Connects one end of a gantry beam to the drive belt below the machine's deck. There is one at each end, and the same part should serve both.

Datum: the beam's underside, above the belt's centreline; x along the belt, y outward, z up.
- The beam takes M4 screws at x = ±10, y = 21.5, and ends at y = 27 on its shorter side.
- The belt's back lies at z = -90.7. A clamp under it needs M3 threads at x = ±8, y = ±7.5.
- The leg passes between the deck's edge at y = 9 and a side panel at y = 29.5. Near the top a guide carriage reaches y = 11. At the end with the cable bracket, a cable chain reaches in to y = 16.5, from z = -87 to -67.
- At the same end a proximity sensor finds the foot's inner edge. Its face lies at y = -14, centred on z = -89.
- A cable bracket on the outer face needs M3 threads at x = ±10, z = -55.5.
- Loads along x: 50 N at the belt; 300 N at y = 0, z = -75 when the gantry meets its end stop, through a gusset welded into the leg.
- Indoors, in view. 600 a year.

The load runs along the belt, so the leg should be wide in that direction and may be thin across it. That suits a flat strip in the narrow gap beside the deck: 3 mm steel, 40 mm wide, with its inner face at y = 12. It clears the carriage by 1 mm, the deck by 3 mm and the cable chain by 1.5 mm.

At the end stop, 300 N x 75 mm = 22,500 N mm acts on a section 3 x 40 mm, which is 28 MPa. The force lies 13.5 mm beside the strip, and twists it with 34 MPa.

The top bends outward under the beam, where the two M4 screws can be driven from below. The foot bends inward over the belt and ends 13 mm past its centreline, 1 mm from the sensor's face. 3 mm is also enough to tap M3 directly, for the clamp and the cable bracket.

The shape is symmetrical in x, so one part turned round fits both ends. Blanks are laser-cut and bent. Holes close to a bend are drilled afterwards, because bending would pull them oval. White powder coat, with the threads masked.

CAD program (build123d, mm):

```python
"""Leg. Hangs from the beam's end; its foot lies on the drive belt.
The origin is on the beam's underside, midway between the two drive belts, so y is 225 more here than from the brief's datum."""

from build123d import *

SIDES = (-1, 1)
CLEAR = {2: 2.4, 2.5: 2.9, 3: 3.4, 4: 4.5, 5: 5.5, 8: 8.4, 10: 10.5}  # ISO 273
LIGHT = 1.5
FRAME = 2
HEAVY = 3
RADIUS = {LIGHT: 1.5, FRAME: 1.5, HEAVY: 2}
DECK_Z = 113
MGN12H = (12, 8, 25, 4.5, 27, 45.4, 13, 3, (20, 20), 3.5)
SUPPORT = (20, 48)
RAIL_Z = DECK_Z + SUPPORT[1]
BELT_BACK = 0.64
PULLEY_R = 15.66
BELT_R = PULLEY_R + BELT_BACK
CLAMP_HOLES = (16, 15)
BELT_Y = 225
BELT_Z = 67
BEAM_Z = RAIL_Z + MGN12H[6]
BEAM_Y = (-252, 277)
CORE_X = 10
LEG_W, LEG_Y, LEG_SCREW_Y, LEG_HOLE_Z = 40, 237, 246.5, -55.5


def side_face(y):
    """An upright plane at y with x and z as its axes; it looks toward -y."""
    return Plane.XZ.offset(-y)


def square(a, b=None):
    """The corners of a hole pattern."""
    return [(i * a / 2, j * (b or a) / 2) for i in SIDES for j in SIDES]


def span(x0, x1, y0, y1, r=0, mode=Mode.ADD):
    """A rectangle between its edges, in the sketch at hand."""
    with Locations(((x0 + x1) / 2, (y0 + y1) / 2)):
        if r:
            RectangleRounded(abs(x1 - x0), abs(y1 - y0), r, mode=mode)
        else:
            Rectangle(abs(x1 - x0), abs(y1 - y0), mode=mode)


def outline(*corners, mode=Mode.ADD):
    """A polygon in the sketch at hand; a third number rounds that corner."""
    if sum(a[0] * b[1] - a[1] * b[0] for a, b in zip(corners, corners[1:] + corners[:1])) < 0:
        corners = corners[::-1]
    face = Face(Wire.make_polygon([c[:2] for c in corners]))
    for x, y, r in (c for c in corners if len(c) == 3):
        face = face.fillet_2d(r, [face.vertices().sort_by_distance((x, y, 0))[0]])
    add(face, mode=mode)


def circles(d, centres, mode=Mode.SUBTRACT):
    """Round holes in the sketch at hand."""
    with Locations(*centres):
        Circle(d / 2, mode=mode)


def fold(wall, start, end, angle, t, r=None):
    """Bends the sheet that stands t thick on wall, at its edge from start to end (the metal lies to the right of it).
    A positive angle bends toward the wall's normal. Gives the next wall: x along the edge from its middle, y away from the bend."""
    r = r or RADIUS[t]
    a, b, normal = wall.from_local_coords(start), wall.from_local_coords(end), wall.z_dir
    along, arm = (b - a).normalized(), normal * (t + r if angle > 0 else -r)
    revolve(Face(Wire.make_polygon([a, b, b + normal * t, a + normal * t])), Axis(a + arm, along * angle), abs(angle))
    turn = Axis((0, 0, 0), along)
    return Plane((a + b) / 2 + arm - arm.rotate(turn, angle), x_dir=along, z_dir=normal.rotate(turn, angle))


def flange(width, length, r=2):
    """A flange with round corners, on a wall that fold gave."""
    outline((-width / 2, 0), (width / 2, 0), (width / 2, length, r), (-width / 2, length, r))


base, zone, half = side_face(LEG_Y + HEAVY), HEAVY + RADIUS[HEAVY], LEG_W / 2
low, heel = BELT_Z + BELT_R - BEAM_Z + zone, LEG_Y - RADIUS[HEAVY]
with BuildPart() as leg:
    with BuildSketch(base):
        span(-half, half, low, -zone)
        circles(3, [(s * CORE_X, LEG_HOLE_Z) for s in SIDES])
    extrude(amount=HEAVY)
    with BuildSketch(fold(base, (-half, -zone), (half, -zone), -90, HEAVY)):
        flange(LEG_W, -BEAM_Y[0] - LEG_Y - zone)
        circles(CLEAR[4], [(s * CORE_X, LEG_SCREW_Y - LEG_Y - zone) for s in SIDES])
    extrude(amount=HEAVY)
    with BuildSketch(fold(base, (half, low), (-half, low), 90, HEAVY)):
        flange(LEG_W, heel - BELT_Y + 13)
        circles(3, [(x, heel - BELT_Y + y) for x, y in square(*CLAMP_HOLES)])
    extrude(amount=HEAVY)

result = leg.part
```
